- The lid keeps rain out of a drone's granule hopper, and opens by hand without tools.
- Datum: centre of the hopper's mouth, z = 0 on its rim, x toward the catch side.
- Neck: 186 mm along x, 208 mm across, corners cut by 17 mm and rounded. The open mouth is 166 x 188 mm.
- Hinge axis: x = -103.4, z = -13.5. Two ears stand with their inner faces at y = ±58.8 and take 3 mm pins.
- Catch point: a screw head, 8.5 mm across and 5 mm high, on the neck's face at x = 93, z = -22.5.
- A foam ring 6 mm thick is glued inside the lid, and is to be squeezed to 4.5 mm; it pushes back with up to 60 N.
- Sun, fertiliser dust, rinsing. 300 a year.

The catch must spring over the screw head thousands of times, so I mould lid and catch as one piece in polycarbonate, which is tough and bends without cracking.

The lid is a 2 mm shell with a skirt 2.5 mm clear of the neck. Its ceiling lies 4.5 mm over the rim, which sets the foam's squeeze. The catch is a 22 mm tongue with a 9 mm hole for the screw head, and a lip that rides over it. Two slots, 2.5 mm wide and as high as the ceiling, free it to bend.

Those slots cut the skirt just where the foam's push has to reach the catch. A rib behind them, 1.5 mm thick, 18 mm deep and 168 mm long, carries it instead; it hangs inside the mouth. Two lugs, 4.4 mm wide, fit between the ears with 0.3 mm of play. Their holes are drilled 3.1 mm, so that the pins are bonded: a press fit would craze the plastic.

The part in FreeCAD (millimetres):

```python
"""Lid. The brief's datum, the centre of the hopper's mouth on its rim, lies here at x = -36, y = 0, z = 724.5; the axes point the same way."""

import math
import FreeCAD as App
import Part
from FreeCAD import Vector

HOPPER_CORNER = 24
NECK = (-129, 57, 104, 17, 17)
LID_Z, LID_TOP, LID_WALL, LID_GAP, LID_DRAFT = 711, 731, 2, 2.5, 1
HINGE_X = -139.4
HINGE_Z = LID_Z
PIN_HOLE = 3.1
LID_LUG_W, LID_LUG_R = 4.4, 4
CATCH_W = 22
CATCH_Z = 689
CATCH_SLOT = 2.5
CATCH_LIP = 3.5
LID_RIB_X, LID_RIB_L, LID_RIB_TIP_L, LID_RIB_T, LID_RIB_DRAFT, LID_RIB_R = 44, 168, 120, 1.5, 0.5, 0.5  # behind the catch, inside the hopper's mouth
STUD_Z = 702
STUD_HOLE = 9
BRACKET_T = 1.2
BRACKET_HALF = 60
XY = App.Placement()
XZ = App.Placement(Vector(0, 0, 0), App.Rotation(Vector(1, 0, 0), 90))
YZ = App.Placement(Vector(0, 0, 0), App.Rotation(Vector(1, 1, 1), 120))


def tan(angle):
    return math.tan(math.radians(angle))


def polar(radius, angle):
    return radius * math.cos(math.radians(angle)), radius * math.sin(math.radians(angle))


def outline(points, plane=XY):
    """A closed figure through (u, v) points; a third value rounds that corner."""
    corners = [Vector(p[0], p[1], 0) for p in points]
    bends = []
    for i, corner in enumerate(corners):
        if len(points[i]) == 2:
            bends.append([corner])
            continue
        radius = points[i][2]
        before = (corners[i - 1] - corner).normalize()
        after = (corners[(i + 1) % len(corners)] - corner).normalize()
        half = before.getAngle(after) / 2
        start = corner + before * (radius / math.tan(half))
        end = corner + after * (radius / math.tan(half))
        middle = corner + (before + after).normalize() * (radius / math.sin(half) - radius)
        bends.append([start, middle, end])
    edges = []
    for bend, following in zip(bends, bends[1:] + bends[:1]):
        if len(bend) == 3:
            edges.append(Part.Arc(*bend).toShape())
        edges.append(Part.LineSegment(bend[-1], following[0]).toShape())
    face = Part.Face(Part.Wire(edges))
    face.Placement = plane
    return face


def extrude_both(face, way):
    """Extrudes a face by way, and as far the other way."""
    return face.translated(way * -1).extrude(way * 2)


def both_sides(points):
    """The right half of an outline, and its mirror image."""
    return [*points, *[(p[0], -p[1], *p[2:]) for p in reversed(points)]]


def tangent(centre, radius, start, side):
    """Where a line from start touches a circle."""
    way = Vector(start[0], start[1], 0) - Vector(centre[0], centre[1], 0)
    u, v = polar(radius, math.degrees(math.atan2(way.y, way.x) + side * math.acos(radius / way.Length)))
    return centre[0] + u, centre[1] + v


def hopper_corners(front, back, half, front_cut, rear_cut, inset=0):
    """The corners of an eight-sided section, moved in by inset."""
    front, back, half = front + inset, back - inset, half - inset
    front_cut, rear_cut = (cut - inset * (2 - math.sqrt(2)) for cut in (front_cut, rear_cut))
    return both_sides([(back, half - rear_cut), (back - rear_cut, half), (front + front_cut, half), (front, half - front_cut)])


LID_CEILING = LID_TOP - LID_WALL
LID_LUG_Y = BRACKET_HALF - BRACKET_T - 0.3 - LID_LUG_W / 2
CATCH_X = NECK[1] + LID_GAP  # the inner face of the lid's catch


def lid_body(out, top):
    """One drafted section runs along the eight sides and turns about the centres of the round corners."""
    foot = HOPPER_CORNER + LID_GAP + out
    section = [(0, LID_Z), (foot, LID_Z), (foot - (top - LID_Z) * tan(LID_DRAFT), top, 0.5 + out), (0, top)]
    centres = hopper_corners(*NECK, inset=HOPPER_CORNER)
    core = outline(centres).translated(Vector(0, 0, LID_Z)).extrude(Vector(0, 0, top - LID_Z))
    pieces = []
    for i, centre in enumerate(centres):
        start = Vector(centre[0], centre[1], 0)
        end = Vector(*centres[(i + 1) % 8], 0)
        turn = App.Rotation(Vector(0, 0, 1), 45 * (i + 1))
        face = outline(section, App.Placement(start, turn * XZ.Rotation))
        pieces.append(face.extrude(end - start))
        pieces.append(face.translated(end - start).revolve(end, Vector(0, 0, 1), 45))
    return core.multiFuse(pieces).removeSplitter()


def lid_catch(thickness):
    """Hangs from the skirt; its lip rides up over the stud."""
    face, knee = lambda z: CATCH_X + (LID_Z - z) * tan(LID_DRAFT), CATCH_Z + 6
    inner = [(face(LID_Z), LID_Z), (face(knee), knee), (face(knee) + CATCH_LIP, CATCH_Z)]
    side = outline([*inner, *[(x + thickness, z) for x, z in reversed(inner)]], XZ)
    front = outline([(-CATCH_W / 2, LID_Z), (CATCH_W / 2, LID_Z), (CATCH_W / 2 - 0.3, CATCH_Z, 3), (0.3 - CATCH_W / 2, CATCH_Z, 3)], YZ)
    return extrude_both(side, Vector(0, CATCH_W, 0)).common(extrude_both(front, Vector(2 * CATCH_X, 0, 0)))


def lid_rib():
    """As deep as the skirt: it carries the gasket's push from the rear corners past the catch's slots."""
    root, tip = LID_RIB_T / 2, LID_RIB_T / 2 - (LID_CEILING - LID_Z) * tan(LID_RIB_DRAFT)
    front = outline([(-LID_RIB_L / 2, LID_CEILING), (LID_RIB_L / 2, LID_CEILING), (LID_RIB_TIP_L / 2, LID_Z), (-LID_RIB_TIP_L / 2, LID_Z)], YZ)
    side = outline([(-root, LID_CEILING), (root, LID_CEILING), (tip, LID_Z), (-tip, LID_Z)], XZ)
    return extrude_both(front, Vector(LID_RIB_T, 0, 0)).common(extrude_both(side, Vector(0, LID_RIB_L, 0)))


def lid_lug():
    skirt, w = NECK[0] - LID_GAP - LID_WALL / 2, LID_LUG_W / 2
    touch = tangent((HINGE_X, HINGE_Z), LID_LUG_R, (skirt, LID_CEILING), 1)
    start, end = Vector(HINGE_X + LID_LUG_R, 0, HINGE_Z), Vector(touch[0], 0, touch[1])
    sides = Part.makePolygon([start, Vector(skirt, 0, LID_Z), Vector(skirt, 0, LID_CEILING), end])
    eye = Part.Arc(end, Vector(HINGE_X, 0, HINGE_Z - LID_LUG_R), start).toShape()
    profile = Part.Face(Part.Wire([*sides.Edges, eye]))
    flank = [(w - 0.1, LID_Z - 5), (w, LID_Z), (w - 0.4, LID_TOP)]
    front = outline([*flank, *[(-y, z) for y, z in reversed(flank)]], YZ)
    return extrude_both(profile, Vector(0, LID_LUG_W, 0)).common(extrude_both(front, Vector(-2 * HINGE_X, 0, 0)))


def lid_moulding():
    lid = lid_body(LID_WALL, LID_TOP).cut(lid_body(0, LID_CEILING))
    lid = lid.fuse(lid_rib().translated(Vector(LID_RIB_X, 0, 0))).removeSplitter()
    rib_root = Vector(LID_RIB_X, 0, LID_CEILING)
    lid = lid.makeFillet(LID_RIB_R, [e for e in lid.Edges if (e.CenterOfMass - rib_root).Length < LID_RIB_T])
    for y in (-1, 1):  # two slots free the catch
        middle = y * (CATCH_W + CATCH_SLOT) / 2
        slot = outline([(middle - CATCH_SLOT / 2, LID_Z), (middle + CATCH_SLOT / 2, LID_Z), (middle + CATCH_SLOT / 2 - 0.3, LID_CEILING, 0.8), (middle - CATCH_SLOT / 2 + 0.3, LID_CEILING, 0.8)], YZ)
        lid = lid.cut(extrude_both(slot, Vector(2 * LID_WALL, 0, 0)).translated(Vector(CATCH_X, 0, 0)))
    lid = lid.fuse(lid_catch(LID_WALL))
    lug = lid_lug()
    for y in (-LID_LUG_Y, LID_LUG_Y):
        lid = lid.fuse(lug.translated(Vector(0, y, 0)))
    return lid.removeSplitter()


lid = lid_moulding()
lid = lid.cut(Part.makeCylinder(PIN_HOLE / 2, 2 * BRACKET_HALF, Vector(HINGE_X, -BRACKET_HALF, HINGE_Z), Vector(0, 1, 0)))
lid = lid.cut(Part.makeCylinder(STUD_HOLE / 2, 10, Vector(NECK[1], 0, STUD_Z), Vector(1, 0, 0)))

result = lid
Part.show(result)
```
